The lift linkage of a concrete screed turns on four 20 mm pins, each held between two frame plates whose inner faces are 290 mm apart. Design the pivot barrel that turns on such a pin.

It takes a flanged bronze bush at each end, 26 mm outside and 25 mm long, with a 3 mm flange, and needs 0.5 mm of end play a side. Measured from its middle, every barrel carries welded plates bored 40.3 mm: either one of 10 mm at the centre, or two of 6 mm starting 42 mm out. Those with the centre plate also carry two 8 mm plates, bored 37.3 mm, whose inner faces stand 118 mm out. A pin sees up to 11 kN, in grout and rain. One design should serve all 160 a year.

Taking bush flanges and play off 290 mm leaves a barrel 283 mm long. I saw it from thick S355 tube, 40 mm outside and 24 mm inside, which clears the pin by 2 mm all round.

Each end is turned down to 37 mm from 118 mm outward. The shoulder locates the outer plates for welding without a gauge, and 5.5 mm of wall remains round the bush. Barrels without those plates keep the same ends, so there is one part to stock.

The bush seats are 24 mm deep and are reamed after welding, because the heat pulls them out of line.

If the centre plate brought in all 11 kN, the tube would bend between bushes 264 mm apart: 726 N m / 5,470 mm³ = 133 MPa. Each bush sees 5.5 kN / (20 × 25 mm²) = 11 MPa. The outside is powder-coated.

CAD program (FreeCAD, mm):

```python
"""Link tube."""

import FreeCAD as App
import Part
from FreeCAD import Vector

END_PLAY = 0.5
GUSSET = 8
BUSH = {20: (26, 25, 32, 3), 30: (38, 30, 46, 4)}  # outside, length, flange, its thickness
FRAME_X = 145
LINK_PIN = 20
LINK_TUBE_D = 40
LINK_TUBE_BORE = 24
LINK_SPIGOT = 37
LINK_CHEEK_X = 122


def half_section(*points):
    """A face of (radius, z) to revolve about z."""
    corners = [Vector(x, 0, z) for x, z in points]
    return Part.Face(Part.makePolygon(corners + corners[:1]))


def bush_seat(pin):
    return BUSH[pin][1] - BUSH[pin][3] + 2


LINK_TUBE_L = 2 * (FRAME_X - END_PLAY - BUSH[LINK_PIN][3])
LINK_SHOULDER = LINK_CHEEK_X - GUSSET / 2
d = LINK_TUBE_D
inside = LINK_TUBE_BORE
length = LINK_TUBE_L
pin = LINK_PIN
spigot = LINK_SPIGOT
shoulder = LINK_SHOULDER

seat, depth, end, r = BUSH[pin][0] / 2, bush_seat(pin), length / 2, (spigot or d) / 2
half = [(inside / 2, end - depth), (seat, end - depth), (seat, end - 0.7), (seat + 0.7, end), (r - 0.5, end), (r, end - 0.5)]
if spigot:
    half += [(r, shoulder), (d / 2, shoulder)]
section = half_section(*half, *[(r, -z) for r, z in reversed(half)])
tube = section.revolve(Vector(0, 0, 0), Vector(0, 0, 1), 360)

result = tube
Part.show(result)
```
